Please link the main breaker of a panelboard to the phase bars on the left and right. Each link carries 200 A at 208 V.

Take the right-hand side, from the panel's middle line and the height of the breaker's terminal bolt. That M6 bolt is 35 mm out and comes from the front through a 4 mm copper conductor. The bar is 25 mm wide, centred 50 mm out, and its M6 through bolt is 44 mm higher. The rear faces of conductor and bar lie in one plane, and the link goes behind both. The left side mirrors this.

At the terminal there are 20 mm between insulating walls, 9 mm below the bolt, and 10.5 mm from that plane back to the breaker's floor. The walls end 14.5 mm above the bolt. The middle phase's link reaches 7.9 mm from the middle line; keep 19.1 mm of air to it. At a fault's 17 kA peak it pushes this one sideways with 2e-7 x 17,000² x 44 / 35 = 73 N.

Dry, indoors. 24,000 a year.

Both seats lie in one plane, so the link can be flat: a strip that steps 15 mm sideways between its bolts. Being flat, the same piece turned over serves the other side.

The air gap sets its width. At the terminal, 35 - 7.9 - 19.1 leaves 8.0 mm from the bolt to the inner edge, so I make it 15.8 mm wide. In 6 mm copper it carries 200 / 94.8 = 2.1 A/mm², and 3.6 beside the 6.6 mm hole at the bar.

The terminal end is tapped M6. Behind the strap only 4.5 mm remains to the breaker's floor, too little for a 5.2 mm nut. The bar end has a plain hole for the through bolt.

The fault's 73 N acts across the strap's width, where it is stiff: 73 x 44 / 8 / 250 = 1.6 MPa.

At 24,000 a year a blanking die cuts the cranked outline from strip; drilling and tapping follow. Silver plating keeps the bolted faces conducting.

CAD program (build123d, mm):

```python
"""Outer strap. Flat and cranked from the main's pitch to the bars'. Origin at the lap, which is bolted through."""

from math import atan2, cos, degrees, dist, radians, sin
from build123d import *

CUT = Mode.SUBTRACT
M6 = 6
CLEAR_M6 = 6.6
SHEET, BEND = 1.5, 1.5  # defaults of strip(); this strap gives its own width and radius
BAR_T = 6
BAR_X = 50
STRAP_W, STRAP_Z0, STRAP_Z1, LAP_Z = 15.8, 336, 398, 388
MAIN_Z = 277
MAIN_PITCH = 35
MAIN_TERMINAL = 67


def front(y):
    """Sketch plane of x and z; it extrudes toward -y."""
    return Plane.XZ.offset(-y)


def turned(point, angle, centre=(0, 0)):
    """A point given from a centre, turned about it."""
    c, s = cos(radians(angle)), sin(radians(angle))
    return centre[0] + c * point[0] - s * point[1], centre[1] + s * point[0] + c * point[1]


def heading(start, end):
    return degrees(atan2(end[1] - start[1], end[0] - start[0]))


def outline(plane, corners):
    """A polygon; a corner's third number is its radius."""
    with BuildSketch(plane) as sketch:
        Polygon(*[c[:2] for c in corners], align=None)
        for radius in sorted({c[2] for c in corners if any(c[2:])}):
            vertices = sketch.vertices()
            fillet([min(vertices, key=lambda v: dist((v.X, v.Y), c[:2])) for c in corners if radius in c[2:]], radius)
    return sketch.sketch


def discs(plane, diameter, centres=((0, 0),)):
    with BuildSketch(plane) as sketch, Locations(*centres):
        Circle(diameter / 2)
    return sketch.sketch


def strip(plane, path, thick=SHEET, radius=BEND):
    """The section of bent sheet about its middle line; a corner's third number is its own inner radius."""
    ways = [heading(a, b) for a, b in zip(path, path[1:])]
    faces = {1: [], -1: []}
    for point, before, after in zip(path, ways[:1] + ways, ways + ways[-1:]):
        turn = (after - before + 180) % 360 - 180
        inner = point[2] if len(point) == 3 else radius
        for side, corners in faces.items():
            corner = turned((0, side * thick / 2 / cos(radians(turn / 2))), before + turn / 2, point)
            corners.append((*corner, inner + thick * (side * turn < 0)) if abs(turn) > 0.01 else corner)
    return outline(plane, faces[-1] + faces[1][::-1])


x = MAIN_PITCH - BAR_X
with BuildPart() as strap:
    extrude(strip(front(0), [(x, STRAP_Z0 - LAP_Z), (x, -27.5), (0, -11), (0, STRAP_Z1 - LAP_Z)], STRAP_W, 4), BAR_T / 2, both=True)
    extrude(discs(front(0), CLEAR_M6), BAR_T, both=True, mode=CUT)
    extrude(discs(front(0), M6, [(x, MAIN_Z + MAIN_TERMINAL - LAP_Z)]), BAR_T, both=True, mode=CUT)

result = strap.part
```
